Three small motors in each floor robot drive plastic worm wheels, and one worm should suit them all: 600,000 a year. All wheels have straight teeth of module 0.6. Two have 20 teeth, with their axis 9 mm from the motor's and the mesh centred 9 mm from the motor's front face. The third has 40 teeth, at 15 mm from the motor's axis, centred 13.5 mm from the face. Each motor has a knurled shaft, Ø2.02 mm, that ends 16.5 mm from the face, and a bearing boss 1.8 mm high. Speeds reach 11,000 rpm. The highest axial force, when a driven mop jams, is about 12 N. The gear cases are greased and closed.

Both centre distances leave the same pitch diameter: 2 × 9 − 12 = 6 mm and 2 × 15 − 24 = 6 mm. A single-start thread with a lead of 1.885 mm therefore fits all three wheels.

The thread runs from 5.5 to 16.5 mm. Each mesh centre then has at least 3 mm of thread on either side, more than one and a half turns.

Brass C360 cuts cleanly and runs well against plastic at 11,000 rpm. The worm is turned, threaded, reamed and parted off in one chucking, so thread and bore are concentric.

Toward the motor a hub of Ø4.2 mm is thinner than the thread's root of Ø4.5 mm, so the threading tool can run out over it. The hub adds press length and stops 0.7 mm short of the motor's boss. The Ø2 mm bore grips the knurl and has a chamfer at the motor end. The groove is cut slightly wide, for play with the straight teeth.

The part in build123d (millimetres):

```python
"""Worm."""

from math import pi, radians, tan
from build123d import *

ADD = Mode.ADD
CUT = Mode.SUBTRACT
DRAFT = 1.0
WORM_M = 0.6
WORM_D = 6
WORM_Z = (2.5, 5.5, 16.5)
WORM_HUB = 4.2
WORM_PLAY = 0.03
WORM_LEAD = pi * WORM_M
LEAD_IN = 0.4
MOP_MESH = 9


def polygon(*corners):
    return Face(Wire.make_polygon([Vector(*c) for c in corners]))


def lean(height, draft=DRAFT):
    return abs(height) * tan(radians(draft))


def bosses(places, d, start, end, draft=DRAFT, mode=ADD, on=Plane.XY):
    """Round posts of diameter d at their foot."""
    plane = lambda at: Plane(on.from_local_coords((*at, start)), x_dir=on.x_dir, z_dir=on.z_dir * (1 if end > start else -1))
    high = abs(end - start)
    posts = [Solid.make_cone(d / 2, d / 2 - lean(high, draft), high, plane(at)) if draft else Solid.make_cylinder(d / 2, high, plane(at)) for at in places]
    return add(posts, mode=mode)


def holes(places, d, start, end, draft=0.0, on=Plane.XY):
    return bosses(places, d, start, end, draft, CUT, on)


def seat(places, d, mouth, floor, lead=LEAD_IN):
    """A bore for a press fit, with a chamfer at its mouth."""
    holes(places, d, mouth, floor)
    holes(places, d + 2 * lead * tan(radians(30)), mouth, mouth + (lead if floor > mouth else -lead), 30)


O = [(0, 0)]

(start, neck, end), r, slope = WORM_Z, WORM_D / 2, tan(radians(20))
root, tip = r - 1.25 * WORM_M, r + WORM_M
half = lambda at: WORM_LEAD / 4 + WORM_PLAY + (at - r) * slope
with BuildPart() as worm:
    bosses(O, 2 * tip, neck, end, 0)
    groove = Plane.XZ.location * polygon((root, -half(root)), (tip + 0.2, -half(tip + 0.2)), (tip + 0.2, half(tip + 0.2)), (root, half(root)))
    turn = Solid.sweep(groove, Edge.make_helix(WORM_LEAD, WORM_LEAD, r), is_frenet=True)
    for k in range(-3, 5):
        add(Pos(0, 0, MOP_MESH + k * WORM_LEAD) * turn, mode=CUT)
    bosses(O, WORM_HUB, start, neck, 0)
    seat(O, 2, start, end, 0.3)

result = worm.part
```
